A rover's battery slides into this cover on a tray, which also closes the open end with a cap 24 mm wide and 23 mm high. From the mouth, with x inward and z up from the tray's underside, 1.5 mm above the cap's: the tray is 21 mm wide with side walls 6 mm high, and its tongue reaches z 20; the 18.4 mm cell has its axis at z 10 and ends at x 90.1; a 1.6 mm thick sensor and a 1.2 mm lead lie along the cell's upper corners. The lead's tab, 4 mm wide, lies on the cell's inner end, points up at 45° into the lead's corner and reaches 11.5 mm from the axis. A latch 8 mm wide reaches 0.8 mm below the tray from x 13 to 16.5 and is freed by a pin from below, and the tray must not go in upside down. The battery weighs 70 g in all and is taped to a deck by its underside, indoors; 50 covers a year.

A closed tube 92 mm long would need a deep core in a mould, too dear for fifty a year, so the cover is printed in PA12 powder, which empties out through the open mouth.

Outside it continues the cap's 24 x 23 mm. Walls of 1.3 mm leave 21.4 x 20.4 mm inside, which gives the tray 0.2 mm of play on each side, below and above. Since the inside is rectangular and the cell round, the corners stay free for the sensor and the lead. The depth is 90.7 mm, 0.6 mm more than the cell needs.

A window 4.5 x 9 mm in the floor, from x 12.7, catches the latch and lets the pin reach it. Two ribs, 12 mm long and 1.5 mm thick, stand in the mouth at z 13.5 to 15.5. They pass above the tray's side walls, but stop the tray if it is turned over: they stand 1.5 mm in the way of a turned tray, whose side walls lie at z 14 to 20. Ribs 1 mm higher would stop it too, but one of them would stand 0.1 mm in the way of the lead's tab as the tray slides in, and up to 0.4 mm if the tray sits low and to that side. At this height they clear the tab by at least 0.3 mm. The flat underside takes the tape.

CAD program (FreeCAD, mm):

```python
"""Bank sleeve, the battery's cover.

x runs inward from the middle of the closed case, so the mouth is at x = -44; z runs up from the cover's underside, 1.5 mm below the tray's.
"""

import FreeCAD as App
import Part
from FreeCAD import Vector

RIGHT, LEFT = -1, 1
SIDES = (RIGHT, LEFT)
BANK_L = 96
BANK_W = 24
BANK_H = 23
BANK_CORNER = 4
BANK_WALL = 1.3
BANK_SEAM_X = -BANK_L / 2 + BANK_CORNER
LATCH_X = -31
LATCH_W = 8
LATCH_PLAY = 0.3
BANK_INNER_CORNER = 2.2
KEY_Z, KEY_SIZE = 15, (12, 1.5, 2)  # ribs in the sleeve's mouth, which the tray's side walls strike if it is upside down


def rounded_box(length, width, height, radius, z=0):
    """A box centred on the z axis, standing on z, with rounded upright edges."""
    box = Part.makeBox(length, width, height, Vector(-length / 2, -width / 2, z))
    return box.makeFillet(radius, [e for e in box.Edges if e.BoundBox.ZLength > height / 2])


def bank_shell():
    """The closed case, from which sleeve and end cap are cut."""
    outer = rounded_box(BANK_L, BANK_W, BANK_H, BANK_CORNER)
    inner = rounded_box(
        BANK_L - 2 * BANK_WALL,
        BANK_W - 2 * BANK_WALL,
        BANK_H - 2 * BANK_WALL,
        BANK_INNER_CORNER,
        BANK_WALL,
    )
    return outer.cut(inner)


shell = bank_shell()
end_cap = Part.makeBox(BANK_CORNER + 1, BANK_W + 2, BANK_H + 2, Vector(-BANK_L / 2 - 1, -BANK_W / 2 - 1, -1))
sleeve = shell.cut(end_cap)

# window for the tray's latch
window = Part.makeBox(4.5, LATCH_W + 1, BANK_WALL, Vector(LATCH_X - LATCH_PLAY, -(LATCH_W + 1) / 2, 0))
sleeve = sleeve.cut(window)

keys = []
for s in SIDES:
    y = s * (BANK_W / 2 - BANK_WALL - KEY_SIZE[1] / 2)
    keys.append(Part.makeBox(*KEY_SIZE, Vector(BANK_SEAM_X, y - KEY_SIZE[1] / 2, KEY_Z)))
sleeve = sleeve.multiFuse(keys).removeSplitter()

result = sleeve
Part.show(result)
```
